- What it is: the outer half of a toy puppy's right rear leg, with a rounded haunch and a toed paw. No screw or cap may show.
- Positions: x outward from the leg's middle plane, y rearward, z up from the floor.
- It closes on the inner half at x 0. That half has a lip 0.7 high, standing 0.7 to 1.2 inside the shared outline, and 2 mm pegs, 3 long, at (y 54, z 25) and (y 50, z 6.5).
- It must cover the hip axle's end, 4 mm across, at (46, 42.5), which reaches x 4.5, and a 7 mm clip at x 2.2 to 2.8.
- The inner half carries the leg on the axle and takes the drive. This half shares the load on the paw: up to 30 N from any side.
- Once shut, the leg need not open again.
- 100,000 a year, used dry indoors.

With no screw allowed to show and no need to reopen it, this half can be a plain shell, cemented on. ABS suits that: it moulds with a clean skin and bonds well to itself.

The wall is 1.4 mm. The haunch bulges about 9 mm from the middle plane, which leaves roughly 3 mm between its inside and the end of the axle, so nothing rubs and no opening is needed. The paw is wider, about 10 mm to this side, with creases for toes. The crease on this half is 0.4 mm deep, which lets it draw from a mould that opens along x: at 0.75 mm its outer flank would undercut by about 0.1 mm on the top and the sole of the paw, and scuff the skin. The inner half's designer is asked for 0.4 mm too, so that the toes match.

The joint does the locating. Round the edge a groove 0.8 mm deep leaves the outer 0.65 mm of the wall, which closes over the other half's lip, hides the seam's inner edge and gives the cement a step to hold. Two 4.8 mm bosses have sockets for the pegs, 2.25 mm across below a lead-in that opens to 2.85 mm, and deeper than the pegs are long, so the halves close on their rims and not on the peg ends.

The model, in build123d:

```python
"""Right rear leg: drawn as a left one, with x outward, and mirrored at the end, so that in the result outward is -x."""

import math
from dataclasses import dataclass
from functools import cache, cached_property
from build123d import *

LEG_WALL = 1.4
RIB = 1.2
SKIN_DRAFT = 1.5
DRAFT = 0.7
PLAY, SLIP = 0.2, 0.1  # clearance of mouldings that run or slip together: across, and at one face
LEG_LIP_HEIGHT = 0.7
LEG_LIP = (0.7, 1.2)
LEAD_IN = 0.3
BOSS_D = 4.8
FRONT_LIMB = [
    ((0, 2.5, 44), (7.8, 12.3, (16, 12)), 2.5, 0),  # shoulder
    ((0, 4.5, 22), (8, 7.3, 20), 2.5, 7),  # shank
    ((0, -1.5, 5.8), (10.5, (14.5, 12), (5.3, 6.7)), 2.5, 4),  # paw
]
HAUNCH, INNER_HAUNCH = [((0, 45, 42.5), (width, 11.5, 12.5), 2.3, 0) for width in (9.5, 13)]
REAR_LIMB = [
    ((0, 54, 29), (7, 8.5, (12, 11)), 2, 8),  # hock
    ((0, 54, 18), (7, 7, 15), 2.5, 5),  # shank
    ((0, 47.5, 6), (10.5, (13.5, 13), (6, 6.5)), 2.4, 4),  # paw
]
FRONT_TOES = [("xy", [(4.3, -17), (4.8, -7)], 1.2, 0.75, 18)]
REAR_TOES = [("xy", [(4.3, 33), (4.8, 42.5)], 1.2, 0.4, 18)]  # shallow enough for its outer flank to draw along x
REAR_PEGS = [(54, 25), (50, 6.5)]
PEG_D = 2
PEG_LENGTH = 3
HEEL = (3.5, 6)
PAD_Y = -3.5
PAD_LENGTH = 6
PAD_HEIGHT = 2
PAD_DOVETAIL = 0.7
CUT = Mode.SUBTRACT
UP = (Align.CENTER, Align.CENTER, Align.MIN)
SIDES = (1, -1)
FAR = 150
SPANS = 6  # edges in the outline of a lip or rebate


@dataclass(frozen=True, eq=False)
class Form:
    """The half of a sculpted body that stands on a parting plane.

    Its sections fan out from a spine: a Bezier curve of (y, z, fan), with fan running from -1 at one end to 1 at the other.
    """

    lumps: list
    parting: Plane
    spine: list
    sections: tuple = (25, 25)
    creases: tuple = ()
    flank: float = FAR
    draft: float = SKIN_DRAFT

    @cached_property
    def all_lumps(self):
        """The lumps and their mirror images, with every radius as a pair."""
        return [
            (side * x, y, z, *[r if isinstance(r, tuple) else (r, r) for r in radii], fullness, blend)
            for (x, y, z), radii, fullness, blend in self.lumps
            for side in SIDES[: 2 if x else 1]
        ]

    def height(self, x, y, z):
        """How far a point lies outside the body; negative inside."""
        d = math.inf
        for cx, cy, cz, rx, ry, rz, fullness, blend in self.all_lumps:
            a, b, c = rx[x > cx], ry[y > cy], rz[z > cz]
            u, v, w = abs(x - cx) / a, abs(y - cy) / b, abs(z - cz) / c
            p, q, r = u ** (fullness - 1), v ** (fullness - 1), w ** (fullness - 1)
            size = p * u + q * v + r * w + 1e-12
            off = (size - size ** (1 - 1 / fullness)) / math.hypot(p / a, q / b, r / c, 1e-6)
            d = blended(d, off, blend) if blend >= 0 else -blended(-d, off, -blend)
        d = -blended(-d, self.flank - abs(x), 4)
        for view, line, width, depth, top in self.creases:
            if z > top:
                continue
            at, ends = complex(abs(x), y if view == "xy" else z), [complex(*p) for p in line]
            off = min(abs(at - a - (b - a) * min(max(((at - a) / (b - a)).real, 0), 1)) for a, b in zip(ends, ends[1:]))
            d += depth * math.exp(-((off / width) ** 2))
        return d

    def reach(self, start, way, inset):
        """Where a ray from inside meets the drafted surface."""
        lean, pull = math.tan(math.radians(self.draft)), self.parting.z_dir
        rise, climb = (start - self.parting.origin).dot(pull), way.dot(pull)
        (x, y, z), (dx, dy, dz) = start, way

        def off(t):
            return self.height(x + t * dx, y + t * dy, z + t * dz) + inset + lean * (rise + t * climb)

        t, d = 0.2, off(0.2)
        while d < 0:
            last, before = t, d
            t += min(max(-d, 0.5), 5)
            d = off(t)
        while abs(d) > 1e-4:
            t, last, before = t - d * (t - last) / (d - before), t, d
            d = off(t)
        return Vector(x + t * dx, y + t * dy, z + t * dz)

    @cache
    def rays(self, along):
        """The fan of one section, from a little past the parting on one side, over the crown, to the other."""
        n, plane, fan = len(self.spine) - 1, self.parting, []
        y, z, u = (sum(math.comb(n, k) * along**k * (1 - along) ** (n - k) * v for k, v in enumerate(column)) for column in zip(*self.spine))
        centre = Vector(0, y, z)
        sink = plane.z_dir * (centre - plane.origin).dot(plane.z_dir)
        for k in range(self.sections[1]):
            v = 2 * k / (self.sections[1] - 1) - 1
            v *= 0.8 + 0.2 * v * v
            r = math.hypot(u, v) + 1e-9
            turn = math.radians(105) * r
            way = (plane.x_dir * u + plane.y_dir * v) * (math.sin(turn) / r) + plane.z_dir * math.cos(turn)
            fan.append((centre - sink * v * v, way))
        return fan

    def section(self, along, inset):
        points = [self.reach(start, way, inset) for start, way in self.rays(along)]
        return Wire([Edge.make_spline(points, parameters=list(range(len(points))))])


def blended(a, b, width):
    """The lesser of two heights, with the crease between them rounded over a width."""
    lesser, gap = (a, b - a) if a < b else (b, a - b)
    return lesser - (1 - gap / width) ** 3 * width / 6 if gap < width else lesser


@cache
def skin(form, inset=0.0, past=0.0):
    """The solid lofted through a form's sections, inset below its surface and running on past its parting."""
    count, plane = form.sections[0], form.parting
    surface = Shell.make_loft([form.section(k / (count - 1), inset) for k in range(count)]).face()
    stock = Solid.make_box(2 * FAR, 2 * FAR, FAR, Plane(plane.from_local_coords((-FAR, -FAR, -past)), plane.x_dir, plane.z_dir))
    return min(stock.split(surface, Keep.ALL), key=lambda solid: solid.volume)


def outline_through(points, spans):
    """A face inside a smooth closed curve, which is drawn in so many edges."""
    if spans == 1:
        return Face(Wire([Edge.make_spline(points, periodic=True)]))
    ends, loop = [round(k * len(points) / spans) for k in range(spans + 1)], points * 2

    def way(k):
        before, after = loop[k] - loop[k - 1], loop[k + 1] - loop[k]
        return (before / before.length**2 + after / after.length**2).normalized()

    return Face(Wire([Edge.make_spline(loop[a : b + 1], [way(a), way(b)]) for a, b in zip(ends, ends[1:])]))


@cache
def seam_steps(form):
    """Points round a leg's outline on its parting, each with the way inward."""
    edge, count = skin(form).faces().filter_by(GeomType.PLANE)[0].outer_wire(), 2 * form.sections[0]
    steps = [(edge @ (k / count), (edge % (k / count)).cross(form.parting.z_dir)) for k in range(count)]
    inward = 1 if form.height(*(steps[0][0] + steps[0][1])) < 0 else -1
    return [(point, way * inward) for point, way in steps]


def seam(form, inset):
    """A leg's outline on its parting, as a face; it may be hollow, as it is at the instep."""
    return outline_through([point + way * inset for point, way in seam_steps(form)], SPANS)


def band(outer, inner, way, start, end):
    """The ring between two outlines, from one height to another."""
    return Solid.extrude(Face(outer.outer_wire(), [inner.outer_wire()]).moved(Pos(way * start)), way * (end - start))


def upright(origin, pull):
    return Plane(origin, x_dir=(0, 0, 1), z_dir=pull)


FRONT_SPINE = [(-1, 6, -1), (-3, 6, -0.3), (-3, 5, 0.2), (-1, 5, 0.5), (3, 5, 0.6), (3, 12, 0.5), (3, 32, 0.1), (3, 44, -0.1), (3, 44, 1)]
REAR_SPINE = [(47, 8, -1), (44, 10, -0.3), (47, 0, 0.1), (55, 4, 0.6), (55, 11, 0.6), (49, 13, -0.5), (55, 54, -0.5), (42, 50, -0.4), (48, 47, 1)]
FRONT_LEG = Form(FRONT_LIMB, upright((0, 0, 25), (1, 0, 0)), FRONT_SPINE, (65, 47), FRONT_TOES)
REAR_LEG, REAR_COVER = [Form([haunch, *REAR_LIMB], upright((0, 50, 25), (1, 0, 0)), REAR_SPINE, (65, 47), REAR_TOES) for haunch in (HAUNCH, INNER_HAUNCH)]


def lean_over(length, draft=DRAFT):
    return length * math.tan(math.radians(draft))


def boss(start, end, d, draft=0, mode=Mode.ADD):
    """A round boss or hole, d across at its start and widening by the draft."""
    way = Vector(end) - Vector(start)
    with Locations(Plane(start, z_dir=way)):
        if draft:
            Cone(d / 2, d / 2 + lean_over(way.length, draft), way.length, align=UP, mode=mode)
        else:
            Cylinder(d / 2, way.length, align=UP, mode=mode)


def bore(mouth, end, d, draft=0, mode=CUT):
    """A hole with a lead-in, d across at its mouth and narrowing by the draft."""
    with BuildPart() as hole:
        boss(mouth, end, d, -draft)
        with Locations(Plane(mouth, z_dir=Vector(end) - Vector(mouth))):
            Cone(d / 2 + LEAD_IN, d / 2 - LEAD_IN, 2 * LEAD_IN, align=UP)
    add(hole.part, mode=mode)


def block(x, y, z, mode=Mode.ADD):
    """A box between two values on each axis."""
    with Locations(tuple(sum(span) / 2 for span in (x, y, z))):
        Box(*(abs(b - a) for a, b in (x, y, z)), mode=mode)


def about(centre, half):
    return centre - half, centre + half


def leg_rebate(form):
    with BuildPart() as groove:
        add(band(seam(form, LEG_LIP[0] - SLIP / 2), seam(form, LEG_WALL + 1), form.parting.z_dir, -LEG_LIP_HEIGHT, LEG_LIP_HEIGHT + SLIP))
        if form is FRONT_LEG:
            block((-2, 2), about(PAD_Y, PAD_LENGTH / 2 + PAD_DOVETAIL + RIB + PLAY), (-1, PAD_HEIGHT + RIB), CUT)
    add(groove.part, mode=CUT)


def peg_sockets(places):
    for at in places:
        depth = PEG_LENGTH + (2 if at[1] > HEEL[1] + 1 else 5)  # a paw is wider than a shank
        bore((0, *at), (depth, *at), PEG_D + PLAY + SLIP / 2, DRAFT, Mode.ADD)


@cache
def make_left_rear_leg():
    with BuildPart() as room:
        add(skin(REAR_LEG, LEG_WALL, 0.5))
        for at in REAR_PEGS:
            boss((0, *at), (12, *at), BOSS_D, DRAFT, CUT)
    with BuildPart() as leg:
        add(skin(REAR_LEG))
        add(room.part, mode=CUT)
        with BuildPart(mode=CUT):
            peg_sockets(REAR_PEGS)
        leg_rebate(REAR_LEG)
    return leg.part


part = make_left_rear_leg()

with BuildPart() as other:
    add(part)
    mirror(about=Plane.YZ, mode=Mode.REPLACE)

result = other.part
```
